Please design the anticlockwise propeller (seen from above) for an 87 g quadcopter. Two of its four rotors turn this way, which makes 1,000,000 a year.

It is driven directly by a small motor. Taking the top face of the motor can as datum, a plain 1.0 mm shaft stands 5.3 mm up, and a 2.2 mm bush round it rises 0.3 mm. The next rotor's axis is 80 mm away, and there is 16 mm of height above the datum.

Each propeller hovers at 0.21 N and 16,500 rpm. Design for 0.38 N of lift and 2.3 mN m of torque at 22,000 rpm on a fresh battery. Hover power should be as low as the room allows, since it decides the flight time.

Beginners will break blades. They must be able to pull the old propeller off with a small fork and push a new one on.

Low hover power calls for the largest disc that fits. A diameter of 76.2 mm leaves 3.8 mm to the next rotor's disc.

In hover the air passes down at about 4.4 m/s. It meets the blade at 12° at 12 mm radius and at 4° at the tip. The blade is set at 16° and 7° there, so it keeps 3 to 5° of incidence from 12 mm out to the tip. Seen from above, the chord peaks at 9.1 mm and tapers to 3.7.

At 22,000 rpm the tip runs at 88 m/s. Even a uniform nylon bar would carry only 1130 x 88²/2 = 4.4 MPa at its root. Lift adds more: each blade's 0.19 N acts about 25 mm outside the hub, and on a section modulus of about 0.6 mm³ it bends the root by 0.19 x 25/0.6 = 8 MPa. The sum of 12 MPa is well below the 40 MPa or so at which moist PA6 yields.

PA6 is injection moulded because it fills the thin blade out to its 0.3 mm trailing edge. The bore is 1.05 mm with three flats at 0.91 that crush onto the shaft. A step 4.8 mm up stops on the shaft's tip and keeps the hub 0.2 mm off the bush. Below the blades the hub narrows to 3.3 mm, which gives the fork its room.

CAD program (build123d, mm):

```python
"""Propeller CCW. The datum, the top face of the motor can, is at z = 34; z points up along the shaft."""

import functools
from math import radians, tan
from build123d import *

CAN_LENGTH = 20
CAN_Z = 14
SHAFT_OUT = 5.3
PROP_D, BLADE_Z = 76.2, 37.5
HUB_Z, HUB_TOP, HUB_D, STEM_D, NECK_Z = 34.5, 41.5, 4.3, 3.3, (36.5, 37.3)
HUB_BORE, HUB_FLATS = 1.05, 0.91  # three flats in the bore crush on the shaft
HUB_SEAT, HUB_VENT = CAN_Z + CAN_LENGTH + SHAFT_OUT, 0.6  # the bore steps down to its vent, and the step stops on the shaft's tip
BLADE_NOSE, BLADE_TAIL = 0.25, 0.3
TIP_ROUND = 1.2
BLADE = [(1, 1.6, -1.6, 13, 1.3), (4, 2.2, -3.8, 16, 1.2), (7.5, 2.6, -5.7, 17, 1.1), (12, 2.8, -6.3, 16, 1.0),
         (18, 2.3, -5.5, 13, 0.9), (25, 1.6, -4.1, 10, 0.85), (32, 1.1, -3.3, 8, 0.75), (38.5, 0.8, -2.9, 7, 0.7)]
LOW = (Align.CENTER, Align.CENTER, Align.MIN)


def outline(points, plane=Plane.XY, radius=0):
    """A polygon on a plane; a third number rounds that corner, radius rounds them all."""
    anticlockwise = sum(a[0] * b[1] - a[1] * b[0] for a, b in zip(points, [*points[1:], points[0]])) > 0
    with BuildSketch(plane) as sketch:
        with BuildLine():
            Polyline([p[:2] for p in points][::1 if anticlockwise else -1], close=True)
        make_face()
        for p in points:
            if r := (p[2] if len(p) > 2 else radius):
                fillet(sketch.vertices().sort_by_distance((*p[:2], 0))[0], r)
    return sketch.sketch


def blade_under(station, y):
    return BLADE_Z + (y - 0.5) * tan(radians(station[3]))


def blade_section(station):
    """A flat-bottomed aerofoil with a round nose and a thin tail."""
    radius, lead, trail, pitch, thick = station
    crest, chin = lead - 0.33 * (lead - trail), lead - 3 * BLADE_NOSE
    nose, tail = (lead, blade_under(station, lead) + BLADE_NOSE), (trail, blade_under(station, trail))
    aft = Vector(-1, -tan(radians(pitch)))
    with BuildSketch(Plane.YZ.offset(radius)) as section:
        with BuildLine():
            top, edge, under = Vector(crest, blade_under(station, crest) + thick), Vector(tail) + (0, BLADE_TAIL), Vector(chin, blade_under(station, chin))
            Bezier(nose, Vector(nose) + (0, 0.6 * (thick - BLADE_NOSE)), top - aft * 0.6 * (lead - crest), top)
            Bezier(top, top + aft * 0.5 * (crest - trail), edge)
            Polyline(edge, tail, under)
            Bezier(under, (lead, blade_under(station, lead)), nose)
        make_face()
    return section.sketch


@functools.cache
def make_propeller_ccw():
    tip, (_, lead, trail, *_) = PROP_D / 2 - 0.05, BLADE[-1]
    with BuildPart() as blade:
        loft([blade_section(station) for station in BLADE])
        extrude(outline([(0, -14, 0), (tip, trail - 0.1, TIP_ROUND), (tip, lead + 0.1, TIP_ROUND), (0, 12, 0)], Plane.XY.offset(HUB_Z)), 8, dir=(0, 0, 1), mode=Mode.INTERSECT)
    r = HUB_D / 2
    with BuildPart() as propeller:
        with BuildSketch(Plane.XZ):
            with BuildLine():
                Polyline((0, HUB_TOP), (0, HUB_Z), (STEM_D / 2, HUB_Z), (STEM_D / 2, NECK_Z[0]), (r, NECK_Z[1]), (r, HUB_TOP - r))
                RadiusArc((r, HUB_TOP - r), (0, HUB_TOP), -r)
            make_face()
        revolve(axis=Axis.Z)
        with PolarLocations(0, 2):
            add(blade.part)
        with Locations((0, 0, HUB_Z)):
            Cone(HUB_BORE / 2 + 0.3, HUB_FLATS / 2 - 0.05, 0.4, align=LOW, mode=Mode.SUBTRACT)
        with BuildSketch(Plane.XY.offset(HUB_Z)):
            Circle(HUB_BORE / 2)
            RegularPolygon(HUB_FLATS / 2, 3, major_radius=False, mode=Mode.INTERSECT)
        extrude(amount=HUB_SEAT - HUB_Z, mode=Mode.SUBTRACT)
        with Locations((0, 0, HUB_SEAT)):
            Cone(HUB_VENT / 2 - 0.05, HUB_VENT / 2, HUB_TOP - HUB_SEAT, align=LOW, mode=Mode.SUBTRACT)
    return propeller.part


result = make_propeller_ccw()
```
